A camera bar sits in the white neck of a serving robot. It works in the near infrared, and guests should see a dark bow tie there, not lenses. This part is one wing of the bow tie; 6,000 a year.
- It lies in a recess 1.2 mm deep. Datum: the bow tie's centre, x outward.
- The recess's floor runs from x 13.9 to 66.1. It is 27.7 mm high at its widest, with convex upper and lower edges of 85.1 mm radius. Corner radii are 7.6 mm outside and 5.1 mm inside. Its walls flare outward.
- One lens looks through at x 46, through an 11 mm hole in the recess's floor.
- The recess is symmetric about x, and the other wing is the same recess turned by 180 degrees.
- Wiped daily; no load.

The pane must look black and still pass infrared, which decides the material: a black acrylic grade that is clear in that band. Clear plastic with ordinary black print would need a window in the print, and the lens would show.

It is flat, so it is laser cut from 1.5 mm sheet, with no mould. Its outline stays 0.1 mm inside the recess's floor all round: 52 mm long and 27.5 mm high. The recess's floor so centres it, while the flared walls let it drop in easily. It is glued on the floor round the lens hole.

At 1.5 mm thick in a 1.2 mm recess it stands 0.3 mm proud. The outline is symmetric about its long axis, so the same piece turned by 180 degrees fills the other wing.

The part in CadQuery (millimetres):

```python
"""Wing window."""

import cadquery as cq

PANE_T = 1.5

sheet = (
    cq.Workplane("XY")
    .moveTo(14, 5)
    .lineTo(14, -5)
    .radiusArc((66, -12.5), -85)
    .lineTo(66, 12.5)
    .radiusArc((14, 5), -85)
    .close()
    .extrude(PANE_T)
    .edges("|Z and >X")
    .fillet(7.5)
    .edges("|Z and <X")
    .fillet(5)
)

result = sheet
```
